- Job: the driving teeth of an electromagnetic clutch, carried on the magnet's outer pole.
- Datum: the tooth tips; depths are measured back from them.
- Mating ring: 120 vee teeth, flanks 30° to the axis, between 89 and 95 mm diameter. Both flanks seat, with tips overlapping by 0.9 mm.
- An armature flange of 87 mm diameter comes down to 0.3 mm depth.
- Pole: 84.06 mm ground seat, with a shoulder at 13 mm depth. Behind the shoulder the body is 88.5 mm across. The pole may be drilled in to radius 38.75.
- An insulating ring, 88.7 mm bore and 95 mm outside, begins at 5 mm depth. Its bore has a 0.8 mm chamfer at that end.
- Load: 200 N m, and up to 2.6 kN pressing the ring toward the shoulder.
- Oil splash; 1,500 a year.

Teeth that seat about a million times need hard flanks, so this is C45, turned from tube, with the teeth milled and induction hardened. They stand on a rim 2 mm high and 3 mm wide, so the cutter runs out inward. The spaces deepen outward from 1.46 to 1.53 mm, which keeps tooth and space equally wide across the rim and leaves the mating tips clear of the roots.

The 84 mm bore is ground for 0.06 mm of interference. An 8 mm skirt, 2.25 mm thick, lengthens this fit down to the shoulder and has the same outside as the body behind it. Eight 3 mm holes in the skirt take pins. If the fit carried nothing, each pin would see 200 / 0.042 / 8 = 0.6 kN. The holes lie 5 mm from the skirt's end.

The part in CadQuery (millimetres):

```python
"""Fixed tooth ring."""

from math import radians, tan
import cadquery as cq

OUTSIDE_D = 95
EDGE = 0.3  # broken edges
LEAD_IN = 0.5
ROOT_R = 0.5  # inside corners of the tooth rings
RING_BORE = 84  # of both tooth rings
TEETH = 120
MESH_DEPTH = 0.9  # the pitch plane lies half of this under the tips
FLANK_ANGLE = 30  # to the axis; lets go under any load up to a friction of 0.26 on the teeth and on the lugs by which the mating ring slides
RIM_BORE, RIM_H = 89, 2  # raised rim that carries the teeth, so that the cutter runs out
FIXED_TIPS_Z = 26
FIXED_H = 5
SKIRT_D, SKIRT_H = 88.5, 8  # lengthens the press fit and takes the torque pins
SKIRT_PINS = 8  # with no help from the fit, 200 N m loads each with 0.6 kN of the 3.1 kN that shear it
SKIRT_PIN_D = 3
SKIRT_PIN_EDGE = 5  # from the skirt's end
SKIRT_PIN_DEPTH = 5.5  # from the skirt's outside: the pole is drilled through the fitted ring, and stays shut
SHOULDER_Z = FIXED_TIPS_Z - FIXED_H - SKIRT_H
SKIRT_PIN_Z = SHOULDER_Z + SKIRT_PIN_EDGE


def around(shape, count):
    """Evenly spaced copies about the ring's axis."""
    return cq.Workplane("XY").polarArray(0, 0, 360, count).eachpoint(lambda loc: shape.moved(loc))


def root_depth(radius):
    """Of a tooth space, under the tips. It deepens outward, so that tooth and space are equally wide all over the pitch plane."""
    return MESH_DEPTH / 2 + radius * tan(radians(360 / TEETH / 4)) / tan(radians(FLANK_ANGLE))


def tooth_space():
    # The root is as sharp as the cutter's point, where a double-angle cutter would round it
    inner, outer = (cq.Vector(radius, 0, -root_depth(radius)) for radius in (RIM_BORE / 2 - ROOT_R, OUTSIDE_D / 2 + ROOT_R))
    mouth = RIM_H * tan(radians(FLANK_ANGLE))
    section = (
        cq.Workplane("YZ", origin=inner.toTuple())
        .polyline([(0, 0), (mouth, RIM_H), (-mouth, RIM_H)])
        .close()
        .val()
    )
    return cq.Solid.extrudeLinear(section, [], outer - inner)


bottom = -FIXED_H - SKIRT_H
blank = (
    cq.Workplane("XZ")
    .moveTo(RING_BORE / 2, -RIM_H)
    .lineTo(RIM_BORE / 2 - ROOT_R, -RIM_H)
    .tangentArcPoint((ROOT_R, ROOT_R))
    .lineTo(RIM_BORE / 2, 0)
    .lineTo(OUTSIDE_D / 2, 0)
    .lineTo(OUTSIDE_D / 2, -FIXED_H)
    .lineTo(SKIRT_D / 2 + ROOT_R, -FIXED_H)
    .tangentArcPoint((-ROOT_R, -ROOT_R))
    .lineTo(SKIRT_D / 2, bottom + EDGE)
    .lineTo(SKIRT_D / 2 - EDGE, bottom)
    .lineTo(RING_BORE / 2 + LEAD_IN, bottom)
    .lineTo(RING_BORE / 2, bottom + LEAD_IN)
    .close()
    .revolve(360, (0, 0, 0), (0, 1, 0))
)

pin_hole = (
    cq.Workplane("YZ", origin=(SKIRT_D / 2, 0, SKIRT_PIN_Z - FIXED_TIPS_Z))
    .circle(SKIRT_PIN_D / 2)
    .extrude(-SKIRT_PIN_DEPTH)
    .val()
)

fixed = blank.cut(around(pin_hole, SKIRT_PINS)).cut(around(tooth_space(), TEETH))

result = fixed
```
